In reverse, this double gear's body carries the drive from a sliding pinion to a large gear. Stations in mm run from its free end toward the gearbox wall, which stands at 43.

- Meshes at 74 mm centres with a 57-tooth, module 2 gear that lies between 1 and 13.
- Carries a separate 24-tooth wheel, bore 26, 12 wide, from 28 to 40; the wheel turns with it.
- Turns on a bronze bush, 18 outside and 40 long, held in its bore.
- A fixed stop faces its free end at −0.3.
- In forward gear the sliding pinion, 21 in radius, turns beside the free end on an axis 43 away, and must not touch.
- Torque 6.3 N m; grease. Two a year.

At 74 mm centres a 57-tooth gear of module 2 leaves room for 17 teeth. Their tip circle is 38 mm, so in forward gear the sliding pinion passes with 43 − 21 − 19 = 3 mm to spare.

The teeth are 11 mm wide and overlap their mate by 10. The load is 6.3/0.017 = 370 N, about 62 MPa at the root.

Behind them the body drops to 28 mm, just under the 29 mm root circle, and the larger wheel is not yet on; the hob can run straight out. At 28 a shoulder stops the wheel, which is pressed on a 26.04 mm seat.

I turn it from 16MnCr5, hob it, case-harden it, and grind the seat and the 18 mm bore. It ends at 42.7, which leaves 0.3 mm at each end to turn freely.

The model, in CadQuery:

```python
"""Reverse idler."""

import math
import cadquery as cq

EDGE = 0.5  # lead-in on turned edges and seats
MODULE, BACKLASH = 2, 0.16
SHIFT = 28
IDLER_SMALL = 17
FRONT_WALL = 128
STAGE_1 = 85
SLIDER_W = 12
IDLER_SEAT = 26
WHEEL_PRESS = 0.04


def polar(r, angle):
    return r * math.cos(math.radians(angle)), r * math.sin(math.radians(angle))


def half_tooth(radius, teeth, module, play, pressure=20):
    """Half the angle that an involute tooth fills at a radius."""
    involute = lambda a: math.tan(a) - a
    base = module * teeth / 2 * math.cos(math.radians(pressure))
    return math.degrees((math.pi / 2 - play / module) / teeth + involute(math.radians(pressure)) - involute(math.acos(min(base / radius, 1))))


def tooth_ring(sketch, teeth, low, high, play):
    """Involute teeth between two radii, the first on +x."""
    start = MODULE * teeth / 2 * math.cos(math.radians(20))
    radii = [start + (high - start) * f for f in (0, 0.12, 0.3, 0.6, 1)]
    flank = [(r, half_tooth(r, teeth, MODULE, play)) for r in radii]
    root = flank[0][1]
    sketch = sketch.moveTo(*polar(low, -root))
    for k in range(teeth):
        a = 360 * k / teeth
        up, down = [polar(r, a - h) for r, h in flank], [polar(r, a + h) for r, h in flank[::-1]]
        sketch = (
            sketch.lineTo(*up[0])
            .spline(up[1:], includeCurrent=True)
            .lineTo(*down[0])
            .spline(down[1:], includeCurrent=True)
            .lineTo(*polar(low, a + root))
            .lineTo(*polar(low, a + 360 / teeth - root))
        )
    return sketch.close()


def tip_d(teeth):
    return MODULE * (teeth + 2)


end = FRONT_WALL - STAGE_1 - 0.3
tip_r = tip_d(IDLER_SMALL) / 2
hub_r = 28 / 2
seat_r = (IDLER_SEAT + WHEEL_PRESS) / 2
bore_r = 18 / 2
gear_w = SLIDER_W - 1

# The half section of the turned blank: (radius, height)
blank = (
    cq.Workplane("XZ")
    .polyline([
        (bore_r + EDGE, 0),
        (tip_r - EDGE, 0),
        (tip_r, EDGE),
        (tip_r, gear_w - EDGE),
        (tip_r - EDGE, gear_w),
        (hub_r, gear_w),
        (hub_r, SHIFT),
        (seat_r, SHIFT),
        (seat_r, end - EDGE),
        (seat_r - EDGE, end),
        (bore_r + EDGE, end),
        (bore_r, end - EDGE),
        (bore_r, EDGE),
    ])
    .close()
    .revolve(360, (0, 0, 0), (0, 1, 0))
)

# The gaps of the spur gear
gaps = tooth_ring(
    cq.Workplane("XY").circle(tip_r + 2),
    IDLER_SMALL, MODULE * (IDLER_SMALL / 2 - 1.25), tip_r + 0.2, BACKLASH,
).extrude(gear_w)

result = blank.cut(gaps)
```
